Needed: 30,000 clear covers a year for a fibre splice tray, fitted and removed by hand.

The tray, from its plain end, centre line and underside:
- 298.5 mm long, 100.1 mm wide, 6.35 mm high; from 19 to 279 mm, its sides are half rounds of 3.175 mm radius.
- Cable ties start at 279 mm; that end stays open.
- Splices reach 5.8 mm up and must not be touched.
- A 6 mm pin at 145, on the centre line, and an M6 or 1/4 inch stud at 132.5, 9.1 mm to the near side, pass through. At the stud a nut clamps the cover onto a block that reaches 6.35 mm up.

The bay is 104 mm wide. Trays stack: nothing may reach above 9 mm or below the underside. The cover must stay on when the tray is turned over, and lift off at a corner with 5 to 20 N. It sees -40 to +65 °C.

The tray's half-round sides give a cover something to hook under, so I bend both long edges into rims that snap round them. They wrap 133 degrees: that hooks about 0.9 mm under each side and ends level with the underside.

Clear polycarbonate stays tough in the cold. The sheet is 1.2 mm, which makes the cover 102.2 mm wide as formed. It is die cut, heated and bent over one form, so the section is the same from end to end.

The rims are formed 0.15 mm a side too close and the top acts as their spring. Spreading them draws the top down, so it has a crown 1.3 mm above the tray's edges and should stay off the splices. As formed it peaks at 8.8 mm. The corner force, about 7 N by estimate, needs testing.

A length of 267 mm stops 12 mm short of the ties. The 8 mm holes leave 1 mm all round a 6 mm stud.

The part in CadQuery (millimetres):

```python
"""Cover."""

from math import cos, radians, sin
import cadquery as cq

WIDTH = 100.1
HEIGHT = 6.35
CURL = HEIGHT / 2  # outside radius of every turned edge
SIDE_ROOT = WIDTH / 2 - CURL  # from the centre line to the centre of the tray's half-round sides
STUD_HOLE = 6.6  # clearance for the enclosure's M6 or 1/4 inch stud
BLOCK_WIDTH = 11
SPLICE_X = 132.5
STUD_ROOM = 0.3
BLOCK_Y = -(STUD_HOLE + BLOCK_WIDTH) / 2 - STUD_ROOM
STUDS = [(145, 0), (SPLICE_X, BLOCK_Y)]
COVER_LENGTH, COVER_HOLE = 267, 8
COVER_SHEET = 1.2
RIM_ANGLE = 133  # each rim hooks 0.9 under its side curl, and both holds and leads in at 45 degrees
RIM_PINCH = 0.15  # each rim is formed this much too close, so that it keeps pressing
RIM_ROOT = SIDE_ROOT - RIM_PINCH
CROWN_RADIUS, CROWN_ANGLE = 850, 3  # inside radius, and slope at each side
slope = radians(CROWN_ANGLE)
SHOULDER = (RIM_ROOT - (CROWN_RADIUS - CURL) * sin(slope)) / cos(slope)  # the flat between crown and rim
CROWN_Z = CURL - (CROWN_RADIUS - CURL) * cos(slope) + SHOULDER * sin(slope)  # the crown's centre


def crown(radius, angle):
    """Point on the crown, at an angle from the vertical."""
    a = radians(angle)
    return radius * sin(a), CROWN_Z + radius * cos(a)


def rim(side, radius, angle):
    """Point on the rim at side -1 or 1, at an angle from the vertical."""
    a = radians(angle)
    return side * (RIM_ROOT + radius * sin(a)), CURL + radius * cos(a)


RIM_MIDDLE = CROWN_ANGLE + RIM_ANGLE / 2
RIM_END = CROWN_ANGLE + RIM_ANGLE
CROWN_OUTSIDE = CROWN_RADIUS + COVER_SHEET
RIM_OUTSIDE = CURL + COVER_SHEET

cover = (
    cq.Workplane("YZ")
    # outside, from the -y rim to the +y rim
    .moveTo(*rim(-1, RIM_OUTSIDE, RIM_END))
    .threePointArc(rim(-1, RIM_OUTSIDE, RIM_MIDDLE), rim(-1, RIM_OUTSIDE, CROWN_ANGLE))
    .lineTo(*crown(CROWN_OUTSIDE, -CROWN_ANGLE))
    .threePointArc(crown(CROWN_OUTSIDE, 0), crown(CROWN_OUTSIDE, CROWN_ANGLE))
    .lineTo(*rim(1, RIM_OUTSIDE, CROWN_ANGLE))
    .threePointArc(rim(1, RIM_OUTSIDE, RIM_MIDDLE), rim(1, RIM_OUTSIDE, RIM_END))
    # inside, and back
    .lineTo(*rim(1, CURL, RIM_END))
    .threePointArc(rim(1, CURL, RIM_MIDDLE), rim(1, CURL, CROWN_ANGLE))
    .lineTo(*crown(CROWN_RADIUS, CROWN_ANGLE))
    .threePointArc(crown(CROWN_RADIUS, 0), crown(CROWN_RADIUS, -CROWN_ANGLE))
    .lineTo(*rim(-1, CURL, CROWN_ANGLE))
    .threePointArc(rim(-1, CURL, RIM_MIDDLE), rim(-1, CURL, RIM_END))
    .close()
    .extrude(COVER_LENGTH)
)
holes = cq.Workplane("XY").pushPoints(STUDS).circle(COVER_HOLE / 2).extrude(2 * HEIGHT)

result = cover.cut(holes)
```
